- Stops a brake's joined pistons from turning, without play, while they move 0.6 mm along their axis.
- Torque: 175 N m, either way.
- All diameters are from the brake's axis.
- Pistons clamp the part between diameters 87 and 108 with six M5 screws on 98, the first at 30°. A fixed sleeve of 86 passes through.
- The fixed cylinder offers a flat ring from 146 outward, with eight M4 threads on 158, the first at 22.5°. The bore around is 178.
- Compressed air up to 7 bar must reach both sides.
- Flexes at every clamping.
- 600 discs are made a year.

Pins or keys need clearance to slide, and that clearance would let the brake turn. A thin disc fixed to both sides has none and bends with the stroke.

It is spring steel, 0.3 thick, 170 outside and 87 inside, laser cut from hardened strip. Between the pistons' edge and the cylinder's seat 19 mm is free. As a strip held at both ends it sees about 3 × 210,000 × 0.3 × 0.6/19² = 314 MPa in bending. If neither end gives, stretching adds 0.573 × 210,000 × (0.6/19)² = 120 MPa, and its pull sharpens the bends at the ends 1.39 times, to 436 MPa, which makes about 556 MPa; fatigue life is still to be tested.

Inside each M4 screw an arc slot at radius 71, 4 wide and 24° between the centres of its round ends, frees the rim where it is held hardest. The same slots let the air through. Eight bridges remain, about 22 mm each. They carry 175,000/71 = 2.5 kN over 53 mm², which is 47 MPa in shear.

The part in FreeCAD (millimetres):

```python
"""Spring disc."""

import FreeCAD as App
import Part
from FreeCAD import Vector
from math import cos, radians, sin


def polar(r, angle):
    return r * cos(radians(angle)), r * sin(radians(angle))


def circle(d, count, start=0):
    return [polar(d / 2, start + 360 * k / count) for k in range(count)]


PISTON_HUB = -40.7
CYLINDER_TOP = -41
LEAF_D = 170
LEAF_T = 0.3
GUIDE_D = 86
LEAF_SCREWS, LEAF_START, LEAF_SLOT_R, LEAF_SLOT_WIDTH, LEAF_SLOT_SPAN = 8, 22.5, 71, 4, 24  # a slot inside each screw lets the rim flex and the air pass
PISTON_HOLES = circle(98, 6, 30)
LEAF_HOLES = circle(158, LEAF_SCREWS, LEAF_START)


def rod(d, low, high, at=(0, 0)):
    return Part.makeCylinder(d / 2, high - low, Vector(*at, low))


def slot_arc(r, width, span, z, height):
    def point(radius, angle):
        return Vector(*polar(radius, angle), z)

    end = span / 2
    inner, outer = r - width / 2, r + width / 2
    first_tip = point(r, -end) + Vector(*polar(width / 2, -end - 90), 0)
    last_tip = point(r, end) + Vector(*polar(width / 2, end + 90), 0)
    arcs = [
        Part.Arc(point(outer, -end), point(outer, 0), point(outer, end)),
        Part.Arc(point(outer, end), last_tip, point(inner, end)),
        Part.Arc(point(inner, end), point(inner, 0), point(inner, -end)),
        Part.Arc(point(inner, -end), first_tip, point(outer, -end)),
    ]
    wire = Part.Wire([arc.toShape() for arc in arcs])
    return Part.Face(wire).extrude(Vector(0, 0, height))


leaf = rod(LEAF_D, CYLINDER_TOP, PISTON_HUB)
leaf = leaf.cut(rod(GUIDE_D + 1, CYLINDER_TOP - 1, PISTON_HUB + 1))

holes = [rod(4.5, CYLINDER_TOP - 1, PISTON_HUB + 1, at) for at in LEAF_HOLES]
holes += [rod(5.5, CYLINDER_TOP - 1, PISTON_HUB + 1, at) for at in PISTON_HOLES]
leaf = leaf.cut(holes)

slot = slot_arc(LEAF_SLOT_R, LEAF_SLOT_WIDTH, LEAF_SLOT_SPAN, CYLINDER_TOP - 1, LEAF_T + 2)
slots = [
    slot.rotated(Vector(0, 0, 0), Vector(0, 0, 1), LEAF_START + 360 * k / LEAF_SCREWS)
    for k in range(LEAF_SCREWS)
]
leaf = leaf.cut(slots)

result = leaf
Part.show(result)
```
